A tug couples to carts by raising a 25 mm pin through its deck. This part holds the pin's bearing and passes the towing force to the structure.

Heights from the ground, on the pin's axis:
- bearing: plain linear, 25 × 35 × 40, pressed in and replaceable;
- support plate: 271 to 277, with a 44.4 hole and four M5 threads on a 62 circle;
- deck: top at 280, with an 85.5 hole;
- carts' lowest plate: 305. The lowered pin ends at 293 and must not stand proud;
- a plate on the pin's lower end rises from below and must be stopped when its top reaches 248;
- pull: 400 N sideways at 315, in dry, dusty halls.

Production is 200 vehicles a year.

Height is the scarce thing, so the 40 mm bearing sits partly above and partly below the support plate, from 251 to 291. A 44 mm body hangs through the plate, and an 84 mm flange rests on it. The flange's top is at 293, level with the lowered pin and 12 under the carts.

The pull gives 400 × 38 = 15 N m at the flange's seat. The screws farthest from the tipping edge take about 120 N each, so four M5 are ample. Their heads sink 6 mm.

I turn it from S235, with spigot, flange face and bearing seat in one set-up, so the pin stands square. A 2 mm roof with a 30 mm mouth holds the bearing from above, and a snap ring holds it from below. The mouth is that wide so that a worn one can be pressed out: a 26 mm mouth would clear the pin, but bare only 0.5 mm of the bearing's end, too little for a drift. At 30 a drift bears on 2.5 mm all round, and the roof still covers the outer 2.5. The body's lower end, at 248, is the pin's upper stop. A 3 mm chamfer breaks the flange's top edge.

CAD program (FreeCAD, mm):

```python
"""Pin guide. z = 0 is the flange's seat on the support plate, 277 from the ground; z points up."""

import math
import FreeCAD as App
import Part
from FreeCAD import Vector

CLEAR = {3: 3.4, 4: 4.5, 5: 5.5, 6: 6.6, 8: 9.0}
SKIN = 3
LEAD = 0.5
EDGE = 1
GUIDE_EDGE = 3
GROUND_T = 7.6
BEARING_PRESS = 0.02
DECK_Z = 280
LEDGE_Z = DECK_Z - SKIN
CLIPS = {20: (19, 1.2, 1.3), 22: (21, 1.2, 1.3), 25: (23.9, 1.2, 1.3), 35: (36.3, 1.5, 1.6), 47: (49.5, 1.75, 1.85)}  # DIN 471 and 472, and a plain snap ring for 35: groove, ring, groove width
DROP = 15
LIFT = 20
FLANGE_Z = 236.5
SLEEVE_TOP = FLANGE_Z - DROP
FOLLOWER_D = 16
LIFT_THROW = (DROP + LIFT) / 2
CRANK_Z = SLEEVE_TOP - FOLLOWER_D / 2 + LIFT_THROW
PIN_D = 25
PIN_STROKE = 50
GUIDE_TOP = 293
GUIDE_D = 84
PIN_BEARING, PIN_BEARING_IN, GUIDE_BODY_D, GUIDE_PCD = (25, 35, 40), 3, 44, 62  # the size of KH2540
PIN_THROW = PIN_STROKE / 2
PIN_PLATE_Z = CRANK_Z + PIN_THROW - FOLLOWER_D / 2 - GROUND_T


def sin(degrees):
    return math.sin(math.radians(degrees))


def cos(degrees):
    return math.cos(math.radians(degrees))


def ring(radius, count=4, start=45):
    return [(radius * cos(start + 360 * k / count), radius * sin(start + 360 * k / count)) for k in range(count)]


def half_section(points):
    """The face that a round piece is revolved from: (radius, z) all round."""
    corners = [Vector(r, 0, z) for r, z in points]
    return Part.Face(Part.makePolygon(corners + corners[:1]))


def clip_groove(d, z, tight=0):
    """The corners of a circlip's groove that starts at z."""
    groove, _, width = CLIPS[d]
    return [((d - tight) / 2, z), (groove / 2, z), (groove / 2, z + width), ((d - tight) / 2, z + width)]


GUIDE_LOW, GUIDE_HIGH, GUIDE_MOUTH, GUIDE_BORE = PIN_PLATE_Z + GROUND_T - LEDGE_Z, GUIDE_TOP - LEDGE_Z, PIN_D + 5, (10, 6)  # through the mouth a drift presses out a worn bearing

r, flange, bore, roof = GUIDE_BODY_D / 2, GUIDE_D / 2, (PIN_BEARING[1] - BEARING_PRESS) / 2, GUIDE_LOW + PIN_BEARING_IN + PIN_BEARING[2]
groove = clip_groove(PIN_BEARING[1], GUIDE_LOW + PIN_BEARING_IN - CLIPS[PIN_BEARING[1]][2], BEARING_PRESS)
guide = half_section([(bore + LEAD, GUIDE_LOW), (r - EDGE, GUIDE_LOW), (r, GUIDE_LOW + EDGE), (r, 0), (flange, 0), (flange, GUIDE_HIGH - GUIDE_EDGE), (flange - GUIDE_EDGE, GUIDE_HIGH),
                      (GUIDE_MOUTH / 2, GUIDE_HIGH), (GUIDE_MOUTH / 2, roof), (bore, roof), *groove[::-1], (bore, GUIDE_LOW + LEAD)]).revolve(Vector(0, 0, 0), Vector(0, 0, 1), 360)
for x, y in ring(GUIDE_PCD / 2):
    hole = Part.makeCylinder(CLEAR[5] / 2, GUIDE_HIGH + 2, Vector(x, y, -1))
    counterbore = Part.makeCylinder(GUIDE_BORE[0] / 2, GUIDE_BORE[1] + 1, Vector(x, y, GUIDE_HIGH - GUIDE_BORE[1]))
    guide = guide.cut(hole.fuse(counterbore))

result = guide
Part.show(result)
```
